In a twin-spindle nutrunner this part stands on a sliding carrier, holds the output shaft's bearings and carries a torque sensor; 40 a year. Measure from the carrier's top face. The carrier has a 66 mm bore, six M8 threads on an 84 mm circle from 0°, and 8 mm dowel holes at 150° and 330°. The shaft has a 35 mm seat from 0 to 28 mm for two 6007 bearings (62 mm outside, 14 mm wide), then 40 mm for a 62 x 7 mm seal. The sensor's 98 mm flange sits at 42 mm, with a spigot of 61.9 x 3 mm and the same six screw holes. Its two 8 mm dowels, at 30° and 210°, reach 9 mm down and may be 0.1 mm off their circle. The joint passes 750 N m, and the next spindle comes within 100 mm, axis to axis.

At 100 mm between axes the body can be 98 mm across. It is turned from C45, with all the bore's seats in one chucking, because the bore lines up bearings, seal and sensor.

A 65.94 mm spigot, 4 mm long, centres it in the carrier. The bore has a 56 mm lip under the bearings, a 61.98 mm press seat and a circlip groove above the second bearing. The same diameter runs on to the top face for the seal and the sensor's spigot.

Six M8 screws at 20 kN each hold 6 x 20 kN x 0.15 x 42 mm = 756 N m by friction, just enough, so dowels back them up. The carrier's dowel holes go right through and are reamed with the carrier.

The sensor can't be reamed, so its dowels get radial slots, 8.06 mm wide, 9.06 mm long and 10 mm deep. Their flanks take torque, and the length takes the scatter. About 2.5 mm of metal stays outside them. The outside is zinc-plated and the seats are masked.

CAD program (OpenSCAD, mm):

```openscad
// Bearing housing. Its bore centres the torque sensor, whose two dowels stand in slots.
//
// z = 0 is the spigot's lower end, 4 mm below the carrier's top face.

$fn = 96;

EPS = 0.01;
LEAD_IN = 0.5;  // chamfer on turned ends, shoulders and bores
RUN = 0.06;
TIGHT = 0.02;  // seats of rolling bearings: m5 shafts, N7 bores
FLANK_L = 1;
CLEAR_M8 = 9;  // ISO 273
BORE_CIRCLIP = [65, 2];  // DIN 472: groove's diameter, ring's thickness
PILOT_L = 4;
OUT_BEARING = [35, 62, 14];
HOUSING_H = 42;
HOUSING_D = 98;
HOUSING_PILOT_D = 66;
HOUSING_PCD = 84;
HOUSING_LIP_D = 56;
DOWEL_D = 8;

OUT_SEAT_D = OUT_BEARING[1] - TIGHT;
OUT_GROOVE = [BORE_CIRCLIP[0], BORE_CIRCLIP[1] + 0.15];
TOP = PILOT_L + HOUSING_H;

// Places its children on the top face, around the pitch circle, with x pointing outwards.
module circle_of(pcd, count, start = 0) {
    for (k = [0 : count - 1])
        rotate([0, 0, start + 360 * k / count])
            translate([pcd / 2, 0, TOP])
                children();
}

module drilled(d, depth) {
    translate([0, 0, -depth])
        cylinder(h = depth + EPS, d = d);
}

module lead_in(d) {
    translate([0, 0, -LEAD_IN])
        cylinder(h = LEAD_IN + EPS, r1 = d / 2, r2 = d / 2 + LEAD_IN + EPS);
}

// Reamed under size, so that an m6 dowel is a press fit.
module dowelled(d, depth) {
    reamed_d = d - (d > 8 ? 0.03 : 0.02);
    drilled(reamed_d, depth);
    lead_in(reamed_d);
}

// Stretches its child along the slot.
module stretched() {
    hull()
        for (x = [-FLANK_L / 2, FLANK_L / 2])
            translate([x, 0, 0])
                children();
}

// Radial slots for the dowels of a bought part: their flanks take the torque,
// their length the scatter of its pitch circle.
module slotted(d, depth) {
    stretched() drilled(d + RUN, depth);
    stretched() lead_in(d + RUN);
}

module turned_housing() {
    pilot_r = (HOUSING_PILOT_D - RUN) / 2;
    housing_r = HOUSING_D / 2;
    lip_r = HOUSING_LIP_D / 2;
    seat_r = OUT_SEAT_D / 2;
    groove_r = OUT_GROOVE[0] / 2;
    groove_z = PILOT_L + 2 * OUT_BEARING[2];

    outside = [
        [pilot_r - LEAD_IN, 0],
        [pilot_r, LEAD_IN],
        [pilot_r, PILOT_L],
        [housing_r - LEAD_IN, PILOT_L],
        [housing_r, PILOT_L + LEAD_IN],
        [housing_r, TOP - LEAD_IN],
        [housing_r - LEAD_IN, TOP]
    ];
    inside = [  // from the top down
        [seat_r + LEAD_IN, TOP],
        [seat_r, TOP - LEAD_IN],
        [seat_r, groove_z + OUT_GROOVE[1]],
        [groove_r, groove_z + OUT_GROOVE[1]],
        [groove_r, groove_z],
        [seat_r, groove_z],
        [seat_r, PILOT_L],
        [lip_r + LEAD_IN, PILOT_L],
        [lip_r, PILOT_L - LEAD_IN],
        [lip_r, LEAD_IN],
        [lip_r + LEAD_IN, 0]
    ];

    rotate_extrude($fn = 240)
        polygon(concat(outside, inside));
}

difference() {
    turned_housing();

    // housing screws
    circle_of(HOUSING_PCD, 6)
        drilled(CLEAR_M8, HOUSING_H + EPS);

    // housing dowels
    circle_of(HOUSING_PCD, 2, 150)
        dowelled(DOWEL_D, HOUSING_H + EPS);

    // in the torque sensor's flange
    circle_of(HOUSING_PCD, 2, 30)
        slotted(DOWEL_D, 10);
}
```
